- For a toy robot: a blue trim that continues the chest's blue panel over the shoulders and round behind the neck.
- Datum: the trunk's front-to-back parting plane and centreline; heights from the floor.
- Trunk behind that plane, as height, half width, depth in mm: 306, 56, 39; 314, 50, 36; 322, 41, 31; 328, 29, 22. Sections are rounded rectangles, and the wall is 2 mm of ABS.
- Holes of 2.56 mm run fore and aft through the wall at 17 mm either side, height 314.
- The chest panel ends at the parting plane, 40 mm either side of centre. Its face stands 1.5 mm above the trunk.
- The neck well is round: radius 25 mm at height 316, 31.5 at 326. The head turns in it.
- No load but handling; 50,000 a year.

To read as one band with the chest panel, the yoke stands just as high: its face is 1.5 mm above the trunk and its back 0.15 mm. That leaves a 1.35 mm plate, enough for a trim backed by the trunk's wall.

It starts at the parting plane, is 40 mm wide to each side there, and runs down the back to height 309. Large radii soften the lower edge. The neck well is cut out with 0.3 mm to spare, so the yoke never narrows the head's room.

Two 2.5 mm pegs, 34 mm apart, place it and stop it turning. They reach about 4 mm below the trunk's skin, through the wall, where solvent cement can hold them.

The piece is injection-moulded ABS, coloured in the mass. Its pegs lie along the pull.

The model, in build123d:

```python
"""Back yoke. Carries the chest panel on behind the neck."""

from bisect import bisect
from collections import namedtuple
from functools import cache
from itertools import accumulate
from math import atan2, cos, dist, hypot, pi, radians, sin, sqrt, tan
from build123d import *

SUB = Mode.SUBTRACT
BACK = -1
DRAFT = 0.7
SLOPE = tan(radians(DRAFT))


def both(half):
    """A whole outline from its +x half, which runs upward."""
    return [*half, *((-p[0], *p[1:]) for p in reversed(half) if p[0])]


WAIST_Y = 216
Form = namedtuple("Form", "rows n crest shut", defaults=(0.5, (True, True)))


def centred(*rows):
    return tuple((y, -half, half, front, back) for y, half, front, back in rows)


CHEST = Form(centred((WAIST_Y + 0.1, 34, 29, 27), (224, 39, 32, 30), (233, 45, 35, 33), (245, 54, 39, 37), (260, 60, 43, 41), (280, 62, 45, 43),
                     (297, 60, 42, 42), (306, 56, 35, 39), (314, 50, 26, 36), (322, 41, 14, 31), (328, 29, 5, 22)), (2.8, 2.8))
YOKE, YOKE_PEGS = both([(28, 309, 25), (40, 318, 6), (40, 335)]), [(-17, 314), (17, 314)]  # outline and pegs: x across, y up from the floor


def contour(points, grow=0, z=0):
    """A closed wire through corners (x, y) or (x, y, radius), moved outward by grow."""
    if sum(a[0] * b[1] - b[0] * a[1] for a, b in zip(points, points[1:] + points[:1])) < 0:
        points = points[::-1]
    spots, corners = [Vector(p[0], p[1], z) for p in points], []
    for k, here in enumerate(spots):
        a, b = (here - spots[k - 1]).normalized(), (spots[(k + 1) % len(spots)] - here).normalized()
        turn = atan2(a.cross(b).Z, a.dot(b))
        at = here + Vector(a.Y + b.Y, -a.X - b.X) * (grow / (1 + a.dot(b)))
        if len(points[k]) > 2 and points[k][2]:
            r = max(points[k][2] + (grow if turn > 0 else -grow), 0.2)
            run = r * tan(abs(turn) / 2)
            corners.append((at - a * run, at + (b - a).normalized() * (hypot(r, run) - r), at + b * run))
        else:
            corners.append((at,))
    edges = []
    for this, following in zip(corners, corners[1:] + corners[:1]):
        if len(this) == 3:
            edges.append(Edge.make_three_point_arc(*this))
        edges.append(Edge.make_line(this[-1], following[0]))
    return Wire(edges)


def stack(points, *levels):
    """A solid through one outline at several (z, grow)."""
    return Solid.make_loft([contour(points, grow, z) for z, grow in levels], ruled=True)


def prism(points, z0, z1, grow=0, draft=DRAFT):
    """An outline that narrows from z0 to z1; a negative draft widens it."""
    return stack(points, (z0, grow), (z1, grow - abs(z1 - z0) * tan(radians(draft))))


def pin(x, y, d, z0, z1, draft=DRAFT):
    """A round post of diameter d at z0, which narrows toward z1; a negative draft widens it."""
    at, high = Plane((x, y, z0), x_dir=(0.6, 0.8, 0), z_dir=(0, 0, z1 - z0)), abs(z1 - z0)
    return Solid.make_cone(d / 2, d / 2 - high * tan(radians(draft)), high, at) if draft else Solid.make_cylinder(d / 2, high, at)


def turned(profile, side=0, axis=Axis.Y):
    """A body about an axis in the parting plane, or its half on one side. A list among the points is a smooth run."""
    runs = [[Vector(*q) for q in p] if isinstance(p, list) else [Vector(*p)] for p in profile]
    edges = []
    for this, following in zip(runs, runs[1:] + runs[:1]):
        if len(this) > 1:
            edges.append(Edge.make_three_point_arc(*this) if len(this) == 3 else Edge.make_spline(this))
        if (this[-1] - following[0]).length > 1e-6:
            edges.append(Edge.make_line(this[-1], following[0]))
    face = Face(Wire(edges))
    way = 1 if axis.direction.cross(face.center() - axis.position).Z > 0 else -1
    return Solid.revolve(face, 180 * side * way if side else 360, axis)


def even(rows, count):
    """Rows at even steps, on curves that pass through the given ones and never overshoot them."""
    steps = [hypot(b[0] - a[0], max(abs(v - u) for u, v in zip(a[1:], b[1:]))) for a, b in zip(rows, rows[1:])]
    rates = [[(v - u) / h for u, v in zip(a, b)] for a, b, h in zip(rows, rows[1:], steps)]
    slopes = [rates[0], *([2 * p * q / (p + q) if p * q > 0 else 0 for p, q in zip(a, b)] for a, b in zip(rates, rates[1:])), rates[-1]]
    run, out = [0, *accumulate(steps)], []
    for i in range(count):
        s = i * run[-1] / (count - 1)
        k = min(bisect(run, s), len(steps)) - 1
        h, t = steps[k], (s - run[k]) / steps[k]
        out.append([(1 + 2 * t) * (1 - t) ** 2 * a + t * (1 - t) ** 2 * h * p + t * t * (3 - 2 * t) * b + t * t * (t - 1) * h * q
                    for a, b, p, q in zip(rows[k], rows[k + 1], slopes[k], slopes[k + 1])])
    return out


def section(form, y, x0, x1, depth, side, lean, tilt):
    """Points of half the outline of a form at height y. It leans in from the parting plane, and tilts for the draft of the ends."""
    crest, fine = x0 + form.crest * (x1 - x0), []
    for k in range(201):
        turn = pi / 2 * (1 - cos(k * pi / 200))
        edge, n = (x0, form.n[0]) if k < 100 else (x1, form.n[1])
        rise = abs(sin(turn)) ** (2 / n) if 0 < k < 200 else 0
        reach = (edge - crest) * (1 - min(lean * depth / abs(edge - crest), 0.5) * rise)
        fine.append((crest + reach * abs(cos(turn)) ** (2 / n), y + tilt * depth * rise, side * depth * rise))
    run = [0, *accumulate(dist(a, b) for a, b in zip(fine, fine[1:]))]
    spots = [(bisect(run, s := run[-1] * k / 24) - 1, s) for k in range(1, 24)]
    return [fine[0], *(tuple(u + (v - u) * (s - run[i]) / (run[i + 1] - run[i]) for u, v in zip(fine[i], fine[i + 1])) for i, s in spots), fine[-1]]


@cache
def body(form, side, wall=0.0):
    """One half of a sculpted form; with a wall, the room inside it, and with a negative one, the form grown by so much."""
    fine = even([(y, x0, x1, front if side > 0 else back) for y, x0, x1, front, back in form.rows], 601)
    for _ in range(2):
        fine = [[sum(column) / len(column) for column in zip(*fine[k - w:k + w + 1])] for k in range(601) for w in [min(k, 600 - k, 16)]]
    stations, low, high = [list(row) for row in fine[::20]], fine[0][0], fine[-1][0]
    if wall:
        way = 1 if wall > 0 else -1
        fine += [[fine[end][0] + out * k / 10, *fine[end][1:]] for end, out in ((0, -1), (-1, 1)) if not form.shut[end] for k in range(1, 70)]
        start, stop = (low + wall if form.shut[0] else low - wall / 2), (high - wall if form.shut[1] else high + wall / 2)
        for row in stations:
            row[0] = start + (row[0] - low) * (stop - start) / (high - low)
            near = [(r, sqrt(max(wall ** 2 - (r[0] - row[0]) ** 2, 0))) for r in fine if abs(r[0] - row[0]) < abs(wall) + 1e-6]
            for i, out in ((1, -way), (2, way), (3, way)):
                row[i] = out * min(out * r[i] - gap for r, gap in near)
    grid = []
    for k, row in enumerate(stations):
        a, b = stations[max(k - 1, 0)], stations[min(k + 1, len(stations) - 1)]
        steep = min(hypot(1, max(abs(b[1] - a[1]), abs(b[2] - a[2])) / (b[0] - a[0])), 4)
        grid.append(section(form, *row, side, tan(radians(1.5)) * steep, SLOPE * (low + high - 2 * row[0]) / (high - low)))
    skin = Face.make_surface_from_array_of_points(grid, tol=0.06, min_deg=3)
    rims, ends = skin.edges().sort_by(lambda e: abs(e.center().Z))[:2], skin.edges().sort_by(lambda e: abs(e.center().Z))[2:]
    chords = [Edge.make_line(e @ 0, e @ 1) for e in ends]
    return Solid(Shell([skin, Face(Wire([rims[0], chords[0], rims[1], chords[1]])), *(Face(Wire(pair)) for pair in zip(ends, chords))])).fix()


def height(solid, x, y):
    """How far a half body stands from the parting plane at a spot."""
    return max(abs(point.Z) for point, _ in solid.find_intersection_points(Axis((x, y, 0), (0, 0, 1))))


def raised(form, side, points, lift, foot=3, grow=0):
    """A field of a form that stands out by lift."""
    return body(form, side, -lift) & prism(points, side * foot, side * 60, grow)


def panel(form, side, points, under, over, foot=3, grow=0):
    """A plate that follows a form, between two heights above its face."""
    return raised(form, side, points, over, foot, grow) - body(form, side, -under)


def pegs(form, side, spots, lift, into=4):
    """Pegs under a trim."""
    under = body(form, side, -lift)
    return [pin(x, y, 2.5, side * (height(under, x, y) - lift - into), side * 60, 0) & under for x, y in spots]


def trim(form, side, points, spots, over=1.4, foot=3):
    with BuildPart() as plate:
        add(panel(form, side, points, 0.15, over, foot))
        add(pegs(form, side, spots, (0.15 + over) / 2))
    return plate.part


def nape(grow=0):
    return turned([(0, 316), (25 + grow, 316), (31.5 + grow, 326), (33 + grow, 345), (0, 345)]).rotate(Axis.Y, -90)


with BuildPart() as yoke:
    add(trim(CHEST, BACK, YOKE, YOKE_PEGS, 1.5, -1))
    add(nape(0.3), mode=SUB)

result = yoke.part
```
